A drone's leg is made of two upright plates, each 2 mm thick, with 16 mm between them. On rough ground one plate touches first. The part wanted here stands crosswise between them, keeps them square and passes half of the 32 N landing load, 16 N, from one to the other.

Measured up the leg from the floor, both plates have slots 2.2 mm wide that take square tabs at 7 to 15, 38 to 48 and 68 to 78 mm. The arm's underside is 81 mm up. The plates themselves are the feet, so this part stays off the ground. It is fitted by pushing it sideways into one plate; the second plate then closes over it. It lives outdoors in wet grass. Each drone has four, so 8,000 a year.

The slots call for a 2 mm plate, and the load is shear in its plane, so I rout it from phenolic laminate sheet. No screws are needed: once the second plate is on, six tabs trap it.

The body is 15.8 mm wide, 0.2 mm less than the gap, so that it never holds the plates apart. The tabs reach 20 mm across and finish flush outside. Drilled 1.5 mm reliefs at their roots let the square shoulders seat. It starts 2 mm above the floor and ends with the top tab at 78 mm, clear of the arm.

Two slots of 24 × 7 mm take out about a quarter of the area, just under a gram. They leave strips 4.4 mm wide at each side, 4.1 mm at the reliefs, ample for 16 N.

The part in FreeCAD (millimetres):

```python
"""Leg web."""

import FreeCAD as App
import Part
from FreeCAD import Vector

PLATE_T = 2
SLOT_PLAY = 0.2  # the body is this much narrower than the gap; the plates' slots are as much wider than the sheet as measured
RELIEF_D, RELIEF_IN = 1.5, 0.45  # relieved corners let square tabs seat
LEG_GAP = 16
WEB_FOOT, WEB_TABS = 2, ((7, 15), (38, 48), (68, 78))
WEB_SLOTS, WEB_SLOT_L, WEB_SLOT_W = (30, 60), 24, 7


def both_sides(half):
    """A closed outline, anticlockwise, from its corners on the +y side, foot to top."""
    return [Vector(x, -y, 0) for x, y in half] + [Vector(x, y, 0) for x, y in half[::-1]]


def reliefs(corners):
    """Centres of the drilled reliefs in the sharp inside corners of an anticlockwise outline."""
    centres = []
    for a, b, c in zip(corners[-1:] + corners[:-1], corners, corners[1:] + corners[:1]):
        back, ahead = (a - b).normalize(), (c - b).normalize()
        if back.cross(ahead).z > 0:
            centres.append(b + (back + ahead) * RELIEF_IN)
    return centres


def slot(x, length, width):
    """A round-ended slot along x, centred on (x, 0), as a face."""
    r = width / 2
    left, right = x - length / 2 + r, x + length / 2 - r
    edges = [
        Part.LineSegment(Vector(left, -r, 0), Vector(right, -r, 0)).toShape(),
        Part.Arc(Vector(right, -r, 0), Vector(right + r, 0, 0), Vector(right, r, 0)).toShape(),
        Part.LineSegment(Vector(right, r, 0), Vector(left, r, 0)).toShape(),
        Part.Arc(Vector(left, r, 0), Vector(left - r, 0, 0), Vector(left, -r, 0)).toShape(),
    ]
    return Part.Face(Part.Wire(edges))


def plate(outline, thickness, cutouts=(), holes=()):
    """A flat piece: its outline and cut-outs as faces, and its round holes (diameter, places)."""
    up = Vector(0, 0, thickness)
    tools = [cutout.extrude(up) for cutout in cutouts]
    for d, places in holes:
        tools += [Part.makeCylinder(d / 2, thickness, place) for place in places]
    return outline.extrude(up).cut(tools)


def leg_web_plan():
    """x runs up the leg from the floor."""
    neck, tip = LEG_GAP / 2 - SLOT_PLAY / 2, LEG_GAP / 2 + PLATE_T
    half = [(WEB_FOOT, neck)]
    for a, b in WEB_TABS[:-1]:
        half += [(a, neck), (a, tip), (b, tip), (b, neck)]
    a, b = WEB_TABS[-1]
    corners = both_sides(half + [(a, neck), (a, tip), (b, tip)])
    return dict(outline=Part.Face(Part.makePolygon(corners + corners[:1])), thickness=PLATE_T,
                holes=[(RELIEF_D, reliefs(corners))],
                cutouts=[slot(x, WEB_SLOT_L, WEB_SLOT_W) for x in WEB_SLOTS])


result = plate(**leg_web_plan())
Part.show(result)
```
